- The internal gear of a wheel hub's planetary drive. It turns with the wheel.
- Datum: hub axis; z = 0 at the tyre's middle.
- Three nylon planets mesh with it: module 1.25, 33 teeth, 20° pressure angle, centres on a 33.75 radius, faces from z = 8 to 23. The sun has 21 teeth, and the drive needs a ratio near 4.1.
- Seat: cast aluminium hub shell, bore 120, with a shoulder at z = 8. A cap closes the bore from z = 24 up.
- Torque: 18 N m lasting, 42 N m at peak, both directions.
- The hub may warm by 50 °C. Greased and sealed.
- 120 a year.

The planets fix the tooth count: 21 + 2 × 33 = 87, which gives 87 / 21 = 4.14. At peak each planet presses with 42 / (3 × 0.0544) = 257 N on a face 14 mm wide. That is light for C45, so the teeth need no hardening against nylon.

The harder question is holding the ring in aluminium. It is turned to 120.08 mm for a press fit, but 50 °C of warming opens the shell by about 0.06 mm more than the steel, and little grip is left. The rim is therefore knurled, and the knurl carries the torque.

The ring is turned from tube, and the teeth are broached through from end to end. Behind the tooth roots 4.1 mm of steel remains. At 14 mm long the ring ends at z = 22, 2 mm short of the cap.

CAD program (CadQuery, mm):

```python
"""Ring gear. Its rim is drawn smooth; the knurl that carries the torque is not modelled."""

import math
import cadquery as cq


def polar(r, angle):
    return r * math.cos(math.radians(angle)), r * math.sin(math.radians(angle))


MODULE = 1.25
RING_TEETH = 87
BACKLASH = 0.12
RING_TOOTH = (0.8, 1.25)  # tip and root from the pitch circle, in modules
RING_D = 120
RING = (8, 22)


def flank(teeth, root, tip, thicker, count):
    """Points (radius, degrees from the tooth's middle) up one involute flank, at 20 degrees of pressure."""
    pitch = MODULE * teeth / 2
    base = pitch * math.cos(math.radians(20))
    roll = lambda r: math.tan(math.acos(base / r)) - math.acos(base / r)
    radii = [root + (tip - root) * k / (count - 1) for k in range(count)]
    return [(r, math.degrees((math.pi * MODULE / 2 + thicker) / (2 * pitch) + roll(pitch) - roll(r))) for r in radii]


def gear_outline(teeth, dedendum, addendum, thicker, z):
    """An involute wheel with a tooth on +x; dedendum and addendum in modules."""
    root, tip = MODULE * (teeth / 2 - dedendum), MODULE * (teeth / 2 + addendum)
    low, middle, high = flank(teeth, root, tip, thicker, 3)
    wheel = cq.Workplane("XY", origin=(0, 0, z)).moveTo(*polar(root, -low[1]))
    for k in range(teeth):
        spot = lambda p, way: polar(p[0], k * 360 / teeth + way * p[1])
        if k > 0:
            wheel = wheel.lineTo(*spot(low, -1))
        wheel = (
            wheel.threePointArc(spot(middle, -1), spot(high, -1))
            .lineTo(*spot(high, 1))
            .threePointArc(spot(middle, 1), spot(low, 1))
        )
    return wheel.close()


ring = (
    cq.Workplane("XY", origin=(0, 0, RING[0]))
    .circle((RING_D + 0.08) / 2)
    .circle(MODULE * (RING_TEETH - 2) / 2)
    .extrude(RING[1] - RING[0])
    .edges("%CIRCLE").edges(cq.selectors.RadiusNthSelector(-1)).chamfer(0.5)
    .edges("%CIRCLE").edges(cq.selectors.RadiusNthSelector(0)).chamfer(1.5)
)
teeth = gear_outline(RING_TEETH, *RING_TOOTH, BACKLASH, RING[0]).extrude(RING[1] - RING[0])

result = ring.cut(teeth)
```
